The housing guides two gripper jaws that slide side by side along x, and the wedge that drives them. 6,000 are needed a year. Datum: centre of the lower face, z up, mm.

- Jaws: two slides filling a space 18 wide and 13.5 high, but for a slot between them, 4.2 wide, that stays free from z = 8.4 up and from x = -13 to 13. Crossed rollers, 2 mm, run at y = ±8.7, z = 4 and 11.
- Each jaw has a lug at |y| = 3.1 to 6.7, up to z = 18.2; together the two sweep x = -12 to 12.
- Wedge: its head has round ends 12.97 across and sweeps z = 8.6 to 18.2; a 5.97 rod goes up from it. One jaw can push the head along x with 180 N.
- Cylinder on top at z = 20: 40 x 26, M2.5 screws at (±11.5, ±9.5), 2 mm pins at (-8, -10.7) and (8, 10.7), cover pegs 2 mm at (±9.5, 0).
- Side mounting: M3 screws 32 apart at z = 16.2.
- Load: 80 N along x at either fingertip, 60 below.

Rollers need hard tracks, and hardened steel in one piece saves separate rails. At this volume 16MnCr5 is metal injection moulded, drilled and tapped soft, case-hardened inside and ground.

The channel is 18 x 13.8. Its four V-tracks run right through, so the wheel can grind them from end to end; a relief groove along each root clears the wheel's corner, and the ends fall away to let rollers in.

Two lanes in the roof, up to z = 18.5, clear the jaws' lugs. Between them hang two cheeks, 3.6 wide. A 13 mm bore through them guides the wedge's head, in line with the 6 mm rod hole, so a 180 N side push cannot cock the wedge. The cheeks thicken toward the roof, where the bending is greatest.

Four pockets a side, 2 deep, even the walls for moulding and leave ribs between them. The price is about 0.8 mm of metal behind the track grooves.

The model, in build123d:

```python
"""Guide housing."""

from math import radians, sqrt, tan
from build123d import *

LENGTH, WIDTH = 40, 26
HOUSING_H = 20
CORNER = 0.5  # chamfer on the upright edges
LEAD_IN = 0.3
PITCH = {1.6: 0.35, 2.5: 0.45, 3: 0.5, 4: 0.7, 5: 0.8}  # ISO metric coarse threads
PIN_FIT = 0.02  # a pin is this tight in one piece, and this loose in the other
COVER_PEGS = [(-9.5, 0), (9.5, 0)]  # clock the cover on the housing
PEG_HOLE_D = 2.2
PEG_HOLE = 1.5
ROD_D = 6
BODY_SCREWS = [(x, y) for x in (-11.5, 11.5) for y in (-9.5, 9.5)]
BODY_THREAD, BODY_DRILL = 4.3, 5
BODY_PINS = [(-8, -10.7), (8, 10.7)]
BODY_PIN_D = 2
BODY_PIN_SEAT = 4.2
CHANNEL_W, CHANNEL_H = 18, 13.8
RIB_CHAMFER, JOINT_CHAMFER = 1.7, 0.3
POCKET_W, POCKET_PITCH, POCKET_H, POCKET_DEPTH, POCKET_R = 7.5, 9.5, 11.5, 2, 1.5
SIDE_HOLE_D, SIDE_HOLE_SPAN, SIDE_HOLE_Z = 3.3, 32, 16.2  # side mounting with M3 screws
ROOF_POCKET_L, ROOF_POCKET_W, ROOF_POCKET_R, ROOF_T = 25, 14, 0.8, 1.5
ROOF_Z = HOUSING_H - ROOF_T
ROOT_R = 0.5  # inside corners of hardened pieces
STEEL_DRAFT = 0.25
ROLLER_D = 2
PRELOAD = 0.001  # each row is this tight, set by the grade of its rollers
GAP = 0.6  # between a jaw's slide and the channel's wall, where the roller cages run
WALL_ROWS = (4, 11)
ROOT_GROOVE_W, ROOT_GROOVE_ANGLE, ROOT_GROOVE_R = 0.4, 25, 0.1  # moulded along each track's root, for the wheel's corner
TRACK_LEAD, TRACK_LEAD_L = 0.1, 0.8  # each flank falls away at both ends of a track, to let the rollers in
ROW_Y = (CHANNEL_W - GAP) / 2
TRACK_SIDE = ROLLER_D - PRELOAD  # of the square that two V-tracks enclose
TRACK_HALF = TRACK_SIDE / sqrt(2)
HOUSING_TRACKS = [(y, z) for y in (-ROW_Y, ROW_Y) for z in WALL_ROWS]
HEAD_D = 13
CHEEK_W, CHEEK_SPAN, CHEEK_Z, CHEEK_ROOT_R = 3.6, 18, 8.7, 0.3
CHEEK_TAPER = 0.05  # a side
UP = (Align.CENTER, Align.CENTER, Align.MIN)


def outline():
    """The body seen from above."""
    with BuildSketch(mode=Mode.PRIVATE) as plan:
        Rectangle(LENGTH, WIDTH)
        chamfer(plan.vertices(), CORNER)
    return plan.sketch


def tracks(places, half=TRACK_HALF):
    """The squares, standing on a corner, in which rows of crossed rollers run."""
    with BuildSketch(mode=Mode.PRIVATE) as squares:
        with Locations(*places):
            RegularPolygon(half, 4)
    return squares.sketch


def root_grooves(places):
    """The tapered grooves in both roots of each square."""
    taper = tan(radians(ROOT_GROOVE_ANGLE))
    point = TRACK_HALF - ROOT_GROOVE_W / 2 + ROOT_GROOVE_W / 2 / taper
    with BuildSketch(mode=Mode.PRIVATE) as grooves:
        with Locations(*places):
            Polygon((-point, 0), (0, -point * taper), (point, 0), (0, point * taper), align=None)
        fillet(grooves.vertices(), ROOT_GROOVE_R)
    return grooves.sketch


def track_mouths(places, x0, x1):
    """The lead-ins at both ends of tracks that run from x0 to x1."""
    with BuildPart(mode=Mode.PRIVATE) as mouths:
        for place in places:
            for end, inward in ((x0, 1), (x1, -1)):
                for x, half in ((end, TRACK_HALF + TRACK_LEAD * sqrt(2)), (end + inward * TRACK_LEAD_L, TRACK_HALF)):
                    with BuildSketch(Plane.YZ.offset(x)):
                        add(tracks([place], half))
                loft()
    return mouths.part


def tap_drill(d):
    return d - PITCH[d]


def side_pocket():
    """One pocket of the housing's front, from the foot of its floor; it widens toward the fingers."""
    with BuildPart(mode=Mode.PRIVATE) as pocket:
        with BuildSketch():
            Rectangle(POCKET_W, 2 * POCKET_DEPTH, align=(Align.CENTER, Align.MAX))
        extrude(amount=POCKET_H, taper=STEEL_DRAFT)
        fillet(pocket.edges().group_by(Axis.Z)[-1].filter_by(Axis.Y), POCKET_R)
        fillet(pocket.faces().sort_by(Axis.Y)[-1].edges().filter_by_position(Axis.Z, 1, POCKET_H + 1), ROOT_R)
    return pocket.part


def cheeks():
    """The web that hangs from the roof, before the bore for the wedge's head parts it in two."""
    with BuildPart(mode=Mode.PRIVATE) as web:
        for z, length, width in ((CHEEK_Z, CHEEK_SPAN, CHEEK_W - 2 * CHEEK_TAPER), (CHANNEL_H, ROOF_POCKET_L, CHEEK_W)):
            with BuildSketch(Plane.XY.offset(z)):
                Rectangle(length, width)
        loft()
        with Locations((0, 0, CHANNEL_H)):
            Box(ROOF_POCKET_L, CHEEK_W, ROOF_Z - CHANNEL_H, align=UP)
    return web.part


lane_w = (ROOF_POCKET_W - CHEEK_W) / 2
with BuildPart() as housing:
    with BuildSketch(Plane.XY.offset(HOUSING_H)):
        add(outline())
    extrude(amount=-HOUSING_H, taper=STEEL_DRAFT)
    chamfer(housing.edges().group_by(Axis.Z)[-1], JOINT_CHAMFER)
    # Channel with four V-tracks, and the chamfer on the ribs' ends
    with BuildSketch(Plane.YZ):
        RectangleRounded(CHANNEL_W, 2 * CHANNEL_H, ROOT_R)
        add(tracks(HOUSING_TRACKS))
        add(root_grooves(HOUSING_TRACKS))
        with Locations((-WIDTH / 2, 0), (WIDTH / 2, 0)):
            RegularPolygon(RIB_CHAMFER, 4)
    extrude(amount=LENGTH / 2, both=True, mode=Mode.SUBTRACT)
    add(track_mouths(HOUSING_TRACKS, -LENGTH / 2, LENGTH / 2), mode=Mode.SUBTRACT)
    # Four pockets a side
    with Locations(Rot(0, 0, 0), Rot(0, 0, 180)):
        with Locations(*[(k * POCKET_PITCH, POCKET_DEPTH - WIDTH / 2) for k in (-1.5, -0.5, 0.5, 1.5)]):
            add(side_pocket(), mode=Mode.SUBTRACT)
    # A lane in the roof for each jaw's lug, and the cheeks between them
    with BuildSketch():
        with GridLocations(0, CHEEK_W + lane_w, 1, 2):
            RectangleRounded(ROOF_POCKET_L, lane_w, ROOF_POCKET_R)
    extrude(amount=ROOF_Z, mode=Mode.SUBTRACT)
    fillet(housing.edges(Select.LAST).group_by(Axis.Z)[-1], ROOT_R)
    add(cheeks())
    # The bores for head and rod are ground in line; together they guide the wedge, and so centre the grip
    with BuildSketch(Plane.XZ) as bore:
        Rectangle(HEAD_D / 2, ROOF_Z, align=Align.MIN)
        fillet(bore.vertices().sort_by_distance((HEAD_D / 2, ROOF_Z))[0], CHEEK_ROOT_R)
        Polygon((0, CHEEK_Z), (HEAD_D / 2 + LEAD_IN, CHEEK_Z), (HEAD_D / 2, CHEEK_Z + LEAD_IN), (0, CHEEK_Z + LEAD_IN), align=None)
    revolve(axis=Axis.Z, mode=Mode.SUBTRACT)
    with Locations(Pos(0, 0, ROOF_Z) * Rot(180, 0, 0)):
        CounterSinkHole(ROD_D / 2, ROD_D / 2 + LEAD_IN, ROOF_T, 90)
    # Joint face
    with Locations((0, 0, HOUSING_H)):
        with Locations(*BODY_SCREWS):
            Hole(2.5 / 2, BODY_THREAD)
            Hole(tap_drill(2.5) / 2, BODY_DRILL)
        with Locations(*BODY_PINS):
            CounterSinkHole((BODY_PIN_D - PIN_FIT) / 2, BODY_PIN_D / 2 + LEAD_IN, BODY_PIN_SEAT, 90)
        with Locations(*COVER_PEGS):
            CounterSinkHole(PEG_HOLE_D / 2, PEG_HOLE_D / 2 + LEAD_IN, PEG_HOLE, 90)
    # Side mounting
    with Locations(Plane.XZ):
        with Locations((-SIDE_HOLE_SPAN / 2, SIDE_HOLE_Z), (SIDE_HOLE_SPAN / 2, SIDE_HOLE_Z)):
            Hole(SIDE_HOLE_D / 2)

result = housing.part
```
